Each end of a heater's coil circuit needs a connection between the last coil and a removable lead. We use two per heater, so 8,000 a year.

The part sits on the outer face of a 1.5 mm insulating plate. Measure from the centre of its 3.2 mm hole, which takes a 3 mm rivet.

- A 3.8 mm hole, 8 mm to one side, lies on the coil's axis. Behind the plate, the coil's loop of 0.2 mm wire must be caught 4.6 mm from the outer face and welded. Pull: about 0.1 N.
- The lead has an insulated push-on receptacle for a 4.8 x 0.5 tab to IEC 61210. It is pushed on from outside, square to the plate, and must latch.
- Other live metal begins 7.4 mm from the centre on the side away from the coil.
- Earthed edges: 7.5 mm above and below; keep 3.5 mm clear.
- 0.87 A, 115 V, wire at 350 °C.

The receptacle fixes the thickness: a 0.5 mm tab. Making the whole part from 0.5 mm strip lets one progressive die form tab, pad and coil hook with no joint between them. Stainless steel 304 withstands the hot coil and welds to its wire.

A pad 6.4 mm square takes the rivet and keeps 4.3 mm from the earthed edges. On one side a prong 3.2 mm wide turns through the plate and stands 6.3 mm from its outer face. A pip 4.6 mm along it catches the wire loop for welding.

On the other side the blade turns the opposite way, outwards. It is 4.8 mm wide, with a 1.4 mm latch hole 3.2 mm from the tip and 0.9 mm lead-in corners. The push of fitting the receptacle is borne mainly by the plate; pulling it off loads the rivet. The blade's outer face is 4.6 mm from the centre, which leaves 2.8 mm to the neighbouring live metal.

The part in OpenSCAD (millimetres):

```openscad
// Terminal. Origin: the rivet hole's centre, on the pad's face away from the plate.
// The plate's outer face is at z = STRIP_T; the prong points up, through the plate, and the blade down, outwards.

$fn = 96;
eps = 0.01;

COIL_PITCH = 16;
COIL_WIRE = 0.2;
RIVET_HOLE = 3.2;
// strip, pad and bends
STRIP_T = 0.5;
STRIP_W = 6.4;
STRIP_R = 0.5;
PAD_R = 0.5;
PRONG_W = 3.2;
PRONG_L = 6.3;
// the coil's loop hooks over the pip and is spot-welded flat to the prong
PIP_D = 1.2;
PIP_H = 0.3;
PIP_AT = 4.6;
PRONG_ROOT = (COIL_PITCH + COIL_WIRE) / 2 - STRIP_R;
// push-on tab 4.8 x 0.5, IEC 61210, which points outwards from the plate
BLADE_W = 4.8;
BLADE_ROOT = 3.6;
SPADE_L = 8;
SPADE_HOLE = 1.4;
SPADE_FROM_TIP = 3.2;
SPADE_LEAD_IN = 0.9;

// A square bend with its leg. It starts at the origin, on the sheet's outer face,
// runs toward +x and turns up to +z.
module flange(length, height, t, r) {
    rotate([90, 0, 0])
        linear_extrude(height = length, center = true) {
            intersection() {
                translate([0, r + t])
                    difference() {
                        circle(r + t);
                        circle(r);
                    }
                square(r + t);
            }
            // root, run into the sheet
            translate([-eps, 0])
                square([2 * eps, t]);
            translate([r, r + t])
                square([t, height - r - t]);
        }
}

// A push-on tab that stands along z, with its lead-in and the hole that the receptacle latches in.
module spade(width, thick) {
    rotate([90, 0, 90])
        linear_extrude(height = thick, center = true)
            difference() {
                polygon([
                    [-width / 2, 0],
                    [width / 2, 0],
                    [width / 2, SPADE_L - SPADE_LEAD_IN],
                    [width / 2 - SPADE_LEAD_IN, SPADE_L],
                    [-width / 2 + SPADE_LEAD_IN, SPADE_L],
                    [-width / 2, SPADE_L - SPADE_LEAD_IN]
                ]);
                translate([0, SPADE_L - SPADE_FROM_TIP])
                    circle(d = SPADE_HOLE);
            }
}

module prong() {
    difference() {
        union() {
            translate([PRONG_ROOT, 0, 0])
                flange(PRONG_W, STRIP_T + PRONG_L, STRIP_T, STRIP_R);
            translate([PRONG_ROOT + STRIP_R, 0, STRIP_T + PIP_AT])
                rotate([0, -90, 0])
                    translate([0, 0, -eps])
                        cylinder(d = PIP_D, h = PIP_H + eps);
        }
        // hollow behind the pip
        translate([PRONG_ROOT + STRIP_R, 0, STRIP_T + PIP_AT])
            rotate([0, -90, 0])
                translate([0, 0, -STRIP_T - eps])
                    cylinder(d = PIP_D, h = PIP_H + eps);
    }
}

// One prong for the last coil and a blade for its lead
module terminal() {
    linear_extrude(height = STRIP_T)
        difference() {
            union() {
                offset(r = PAD_R)
                    square(STRIP_W - 2 * PAD_R, center = true);
                translate([0, -PRONG_W / 2])
                    square([PRONG_ROOT, PRONG_W]);
                translate([-BLADE_ROOT, -BLADE_W / 2])
                    square([BLADE_ROOT, BLADE_W]);
            }
            circle(d = RIVET_HOLE);
        }
    prong();
    translate([-BLADE_ROOT, 0, STRIP_T])
        rotate([0, 180, 0])
            flange(BLADE_W, 2, STRIP_T, STRIP_R);
    translate([-BLADE_ROOT - STRIP_R - STRIP_T / 2, 0, -STRIP_R])
        rotate([180, 0, 0])
            spade(BLADE_W, STRIP_T);
}

terminal();
```
